Each hull of a survey boat carries a circuit board that must stay dry if the bilge gets wet.
- Board: 80 × 110 × 1.6 mm, four M3 screws at 68 × 96 mm, with at least 4 mm free beneath.
- Base: a flat tray with four M4 threads at 50 × 144 mm. Room on it: 112 × 170 mm, 100 mm high.
- Lid: flat, 100 × 130 × 8 mm, with M3 × 16 thumb screws at 88 × 118 mm. Its foam gasket is 3 mm thick and works at 2 mm.
- Up to eight leads enter through the aft wall with their plugs already fitted. They lie between two foam strips, each 78 × 12 × 8 mm, to be squeezed by a quarter in height and thickness.
- In one hull a radio receiver, 13 × 44 × 26 mm, sticks to a side wall, so the walls must let radio leads and parts sit close without shorting.
- Splashes and damp; opened often.
- 24 a year.

Pocket, bosses, posts and ears in one insulating piece, 24 times a year, suit nylon powder printing: no tool, and no draft on the walls. It is printed open side up in PA12 with 3 mm walls.

The aft wall is open at the top, so leads drop in with their plugs on. There it thickens to 9 mm and holds a pocket 76 mm wide, 18 mm high and 6 mm thick. Two strips in it are each pressed from 12 to 9 mm and from 8 to 6 mm, and 1.5 mm lips keep them in.

Columns in the corners take brass M3 inserts for the lid. Each ends in a post 2 mm above the rim, so at the screws the lid lands on solid material and the gasket stops at 2 mm. Board bosses stand 5 mm above the floor. Ears 3 mm thick carry the M4 screws outside the sealed space, so these make no leak path.

CAD program (build123d, mm):

```python
"""Control box."""

import math
from build123d import *

GASKET_SET = 2
CLEAR = {3: 3.4, 4: 4.5, 5: 5.5, 6: 6.6, 8: 9}  # clearance holes by thread
BOX = (100, 130, 72)
BOX_WALL = 3
BOX_EARS = (50, 144)
BOX_SCREWS = (88, 118)
BOX_LID_T = 8
BOX_POST, BOX_RIM, LID_SCREW_L = 7, 9, 16  # the lid is screwed down on posts, and is thick enough to keep the gasket squeezed between them
ENTRY, ENTRY_LIP = (76, 9, 6), 1.5  # the room for each half of the split seal through which the leads enter the aft wall
BOARD_HOLES = (68, 96)
BOARD_LIFT = 8
ENTRY_Y = BOX[1] / 2 - ENTRY_LIP - ENTRY[2] / 2
UP = (Align.CENTER, Align.CENTER, Align.MIN)
DOWN = (Align.CENTER, Align.CENTER, Align.MAX)


def pairs(x, y):
    """The four corners of a centred pattern."""
    return [(i * x / 2, j * y / 2) for j in (-1, 1) for i in (-1, 1)]


with BuildPart() as box:
    with BuildSketch():
        RectangleRounded(BOX[0], BOX[1], 6)
    extrude(amount=BOX[2])
    with BuildSketch():
        RectangleRounded(BOX_EARS[0] + 16, BOX_EARS[1] + 12, 5)
    extrude(amount=BOX_WALL)
    with BuildSketch(Plane.XY.offset(BOX_WALL)):
        RectangleRounded(BOX[0] - 2 * BOX_WALL, BOX[1] - 2 * BOX_WALL, 3)
        with Locations(*[(x + math.copysign(2, x), y + math.copysign(2, y)) for x, y in pairs(*BOX_SCREWS)]):
            RectangleRounded(12, 12, 4, mode=Mode.SUBTRACT)
    extrude(amount=BOX[2], mode=Mode.SUBTRACT)
    with Locations((0, ENTRY_Y, BOX[2])):  # the entry: a pocket for the seal, and a window through its lips
        Box(BOX_SCREWS[0] - 6, BOX_RIM, 2 * ENTRY[1] + BOX_WALL, align=DOWN)
        Box(ENTRY[0], ENTRY[2], 2 * ENTRY[1], align=DOWN, mode=Mode.SUBTRACT)
        Box(ENTRY[0] - 4, BOX_RIM, 2 * ENTRY[1] - 4, align=DOWN, mode=Mode.SUBTRACT)
    with Locations(*pairs(*BOARD_HOLES)):
        Cylinder(4, BOARD_LIFT, align=UP)
        with Locations((0, 0, BOARD_LIFT)):
            Hole(2, 6.5)  # for heat-set inserts
    with Locations(*[(x, y, BOX[2] + GASKET_SET) for x, y in pairs(*BOX_SCREWS)]):
        Cylinder(BOX_POST / 2, GASKET_SET, align=DOWN)
        Hole(2, LID_SCREW_L - BOX_LID_T + 2)
    with Locations(*[(x, y, BOX_WALL) for x, y in pairs(*BOX_EARS)]):
        Hole(CLEAR[4] / 2)

result = box.part
```
